To reach a webcam's circuit board, one takes off the back of its barrel. That back is this part. Datum: barrel's middle, x along the lens, z up, mm.
- Front half meets it at x 0: outline 66 x 32, oval in section. Its posts, 4 across, reach to x -1 at y ±25 and take 2 x 8 tapping screws with 3.8 heads.
- USB lead at y 5, z -5: its plug, 5.7 across, passes in from outside. A rubber strain relief follows: neck 6.5 across for a 2 mm wall, flange 8.6, barb 7.4.
- Camera board inside: 41 x 20, its parts reaching back to x -6.1.
- Neck from below: 7.5 round, with a 5 mm square waist at z -13.6 to -12.
- End covers: ovals 20.4 x 29.6 x 1.5, flush at y ±33, with skirts 17 x 26.2, 1.4 long. They stay on the front half.
- Indoors; 6,000 a year.

The lead settles the one odd spot on this oval. A strain relief needs flat faces and an even wall, and the barrel is curved. So a round pad is raised to x -11.6, and a flat is sunk inside at x -9.6. That leaves 2 mm between flange and barb. The 6.2 mm hole passes the 5.7 mm plug and grips the 6.5 mm rubber neck.

The screws sit in wells whose floors are 1.6 mm thick. On the other side of each floor a socket 4.25 mm wide and 1 mm deep takes the front half's post, so the seam lines up before the screws bite.

The rest is a 1.6 mm ABS wall with half of the neck's square opening in a shelf, and seats for the end covers.

It is moulded along the lens axis and parted at the seam. Pins of the cavity form the wells, so no slide is needed.

CAD program (CadQuery, mm):

```python
"""Rear shell."""

from math import radians, tan
import cadquery as cq

DRAFT = 0.6  # degrees, on the deep moulded walls
LEAN = tan(radians(DRAFT))
FAR = 100  # a cut that runs right through
LEAD_IN = 0.3
CLEAR = {1.4: 1.6, 1.6: 1.8, 1.7: 2, 2: 2.3, 2.2: 2.5, 2.5: 2.8, 3: 3.4}
STEM_D = 7.5
NECK_RISE = 26
WAIST = 5
WAIST_Z = 12.4
WAIST_H = 1.6
WAIST_PLAY = 0.08
BARREL_A, BARREL_B, BARREL_HALF, SHELL_WALL = 11.4, 16, 33, 1.6
END_RIM = 1.1
END_BREAK = 0.4
DISC_T = 1.5
SEAT_W = 1.7
SEAT_T = 1.4
SHELL_SCREW_Y = 25
SHELL_BOSS_D = 4
WELL_D = 4.2
SPIGOT = 1
SPIGOT_PLAY = 0.25
SHELF_HALF = 6
GROMMET_AT, GROMMET_HOLE, GROMMET_SEAT, GROMMET_WALL = (5, -5), 6.2, -11.6, 2  # the plug passes this hole from outside
BARB_D = 7.4
FLANGE_D = 8.6


def discs(plane, x, d, places):
    """Circles on the plane at x."""
    return cq.Workplane(plane, origin=(x, 0, 0)).pushPoints(places).circle(d / 2)


def mouths(plane, x, d, places):
    """Lead-in chamfers for holes that begin on that plane and run along its normal."""
    return discs(plane, x, d + 2 * LEAD_IN, places).extrude(2 * LEAD_IN, taper=45)


def oval(inset, y):
    """The barrel's section, so much inside its skin."""
    return cq.Workplane("XZ", origin=(0, y, 0)).ellipse(BARREL_A - inset, BARREL_B - inset)


def barrel(inset, half):
    return oval(inset, half).extrude(2 * half)


def plan(half, lean):
    """The barrel seen from above, behind its seam: so long at the seam, its ends leaning in."""
    return (
        cq.Workplane("XY", origin=(0, 0, -FAR))
        .polyline([(0, -half), (-FAR, -half + FAR * lean), (-FAR, half - FAR * lean), (0, half)])
        .close()
        .extrude(2 * FAR)
    )


seat = BARREL_HALF - DISC_T - BARREL_A * LEAN
shelf = WAIST_Z + WAIST_H - NECK_RISE - STEM_D / 2 * LEAN

# Shelf that keys the neck
shelf_w, shelf_h, spread = 2 * SHELF_HALF, shelf + BARREL_B, 2 * BARREL_A * LEAN
key = (
    cq.Workplane("ZY")
    .center((shelf - BARREL_B) / 2, 0)
    .rect(shelf_h, shelf_w)
    .workplane(offset=BARREL_A)
    .rect(shelf_h + spread, shelf_w + spread)
    .loft(ruled=True)
)
room = barrel(SHELL_WALL, BARREL_HALF).intersect(plan(seat - SEAT_T, LEAN)).cut(key)
ends = barrel(END_RIM, FAR).cut(plan(seat, -LEAN))

end_break = (
    oval(0, BARREL_HALF - END_BREAK)
    .workplane(offset=-END_BREAK)
    .ellipse(BARREL_A - END_BREAK, BARREL_B - END_BREAK)
    .loft(ruled=True)
)
shell = (
    barrel(0, BARREL_HALF - END_BREAK)
    .union(end_break)
    .union(end_break.mirror("XZ"))
    .intersect(plan(BARREL_HALF, LEAN))
    .cut(room)
    .cut(ends)
)
for side in (1, -1):
    shell = shell.cut(oval(END_RIM + SEAT_W, side * (seat - 2 * SEAT_T)).extrude(-side * FAR))

neck = cq.Workplane("XY", origin=(0, 0, WAIST_Z - NECK_RISE))
shell = shell.cut(neck.circle(STEM_D / 2 + WAIST_PLAY).extrude(-FAR))
shell = shell.cut(
    cq.Workplane("XY", origin=(0, 0, WAIST_Z - NECK_RISE)).box(
        WAIST + 2 * WAIST_PLAY, WAIST + 2 * WAIST_PLAY, 2 * WAIST_H, centered=(True, True, False)
    )
)

SHELL_SCREWS = [(0, side * SHELL_SCREW_Y) for side in (1, -1)]  # z, y
WELL_FLOOR = -SPIGOT - SHELL_WALL

# Screw wells, each with a socket for the front shell's post
bosses = (
    discs("ZY", 0, WELL_D + 2.6, SHELL_SCREWS)
    .extrude(BARREL_A, taper=-DRAFT)
    .intersect(barrel(SHELL_WALL - 0.3, FAR))
)
shell = (
    shell.union(bosses)
    .cut(discs("ZY", 0, SHELL_BOSS_D + SPIGOT_PLAY, SHELL_SCREWS).extrude(SPIGOT))
    .cut(mouths("ZY", 0, SHELL_BOSS_D + SPIGOT_PLAY, SHELL_SCREWS))
    .cut(discs("ZY", 0, CLEAR[2], SHELL_SCREWS).extrude(FAR))
    .cut(discs("ZY", WELL_FLOOR, WELL_D, SHELL_SCREWS).extrude(BARREL_A, taper=-DRAFT))
)

# Seat for the lead's grommet: a flat for its flange outside, and one for its barb inside
pad = (
    discs("YZ", GROMMET_SEAT, FLANGE_D + 2, [GROMMET_AT])
    .extrude(BARREL_A / 2, taper=-DRAFT)
    .cut(barrel(SHELL_WALL / 2, FAR))
)
barb_room = discs("YZ", GROMMET_SEAT + GROMMET_WALL, BARB_D + 0.6, [GROMMET_AT]).extrude(
    BARREL_A / 2, taper=-DRAFT
)
shell = (
    shell.union(pad)
    .cut(barb_room)
    .cut(discs("YZ", 0, GROMMET_HOLE, [GROMMET_AT]).extrude(-FAR))
    .cut(mouths("YZ", GROMMET_SEAT, GROMMET_HOLE, [GROMMET_AT]))
)

result = shell
```
